Please design the terminal screw for a relay's control wires. It presses a clamp plate onto the conductor at 1 N·m, lifts the plate again when loosened, and must never fall out while the finger guard is on.

Heights are from the top of the terminal, on the screw's axis:

- Threaded insert: M3.5 × 0.6, 5 mm long, top at −0.8 mm, in a blind hole with its floor at −10.3 mm. The terminal's hole is 4.2 mm.
- Clamp: 1.2 mm thick. Its hole is closed to 3.1 mm once it is on the screw. As delivered, its underside stands at 5.8 mm; with no wire it goes down to 0.
- Guard: a 6.2 mm hole, with the underside of its rim at 10.3 mm and the front face at 11.8 mm.

A fitter who keeps unscrewing must not push the guard off. He may use a no. 2 cross bit or a flat blade. Cabinets see vibration and some condensation. We need 200,000 a year.

Captivity fixes most lengths here. The screw is 10.1 mm long under the head, so 2.3 mm of thread is engaged as delivered. A 7 mm flange, too large for the guard's 6.2 mm hole, meets the guard after 2.4 mm of backing out. By then the thread has run out and the screw idles. A screw 1 mm longer would still be engaged and would push on the guard. Fully down, the tip stays 1.4 mm off the hole's floor.

Under the flange a neck 2.9 mm in diameter and 1.5 mm long lets the 1.2 mm clamp turn freely. The 3.5 mm thread below cannot pass the clamp's 3.1 mm hole, so it lifts the plate.

The head is 5.8 mm across, with 0.2 mm a side in the guard, and has both a cross recess and a slot.

At 1 N·m the pull is about 1 / (0.2 × 0.0035) = 1,430 N, or 240 MPa in the thread's 6 mm² core. Steel of class 8.8 yields at 640 MPa. The screw is cold headed, thread rolled and zinc plated.

The part in CadQuery (millimetres):

```python
"""Control screw. z = 0 is the face under the head, which as delivered stands 7 mm above the terminal's top.
HEAD_Z and TERMINAL_Z are heights from the back of the relay's baseplate."""

import cadquery as cq

HEAD_D, HEAD_H, HEAD_EDGE, HEAD_Z = 5.8, 4, 0.5, 25.2
SLOT_W, SLOT_DEPTH = 1.2, 1.2  # ISO 1580, M4
CROSS_W, CROSS_L, CROSS_DEPTH, CROSS_CORE = 0.9, 4.1, 2.3, 1  # takes an ISO 8764 no. 2 bit
M4, M3_5 = (4, 0.7), (3.5, 0.6)  # ISO metric diameter and pitch
NECK_L, POINT, FLANGE_T = 1.5, 0.4, 0.9
ENGAGED = 2.3  # thread in the insert as delivered; it runs out before the flange meets the guard
TERMINAL_Z = 18.2
LOAD_T = 1.5
CONTROL_T = 0.8
SCREW_L = {thread: HEAD_Z - TERMINAL_Z + thick + ENGAGED for thread, thick in ((M4, LOAD_T), (M3_5, CONTROL_T))}


def level(z):
    return cq.Workplane("XY", origin=(0, 0, z))


def neck(thread):
    """The diameter of the groove under the head, in which the clamp rides."""
    return thread[0] - thread[1]


def cross_outline():
    """The driver's recess; its wings have flat floors"""
    arm, half = CROSS_L / 2, CROSS_W / 2
    wing = ((CROSS_CORE, -half), (arm, -half), (arm, half), (CROSS_CORE, half))
    return [(a * u - b * v, b * u + a * v) for a, b in ((1, 0), (0, 1), (-1, 0), (0, -1)) for u, v in wing]


thread = M3_5

r, neck_r, flange_r, tip = thread[0] / 2, neck(thread) / 2, thread[0], -SCREW_L[thread]
screw = (
    cq.Workplane("XZ")
    .polyline([(0, tip), (r - POINT, tip), (r, tip + POINT), (r, -NECK_L), (neck_r, -NECK_L),
               (neck_r, 0), (flange_r, 0), (flange_r, FLANGE_T), (HEAD_D / 2, FLANGE_T),
               (HEAD_D / 2, HEAD_H), (0, HEAD_H)])
    .close()
    .revolve(360, (0, 0), (0, 1))
    .faces(">Z").edges().fillet(HEAD_EDGE)
)
cross = level(HEAD_H).polyline(cross_outline()).close().extrude(-CROSS_DEPTH)
slot = level(HEAD_H).rect(2 * HEAD_D, SLOT_W).extrude(-SLOT_DEPTH)

result = screw.cut(cross).cut(slot)
```
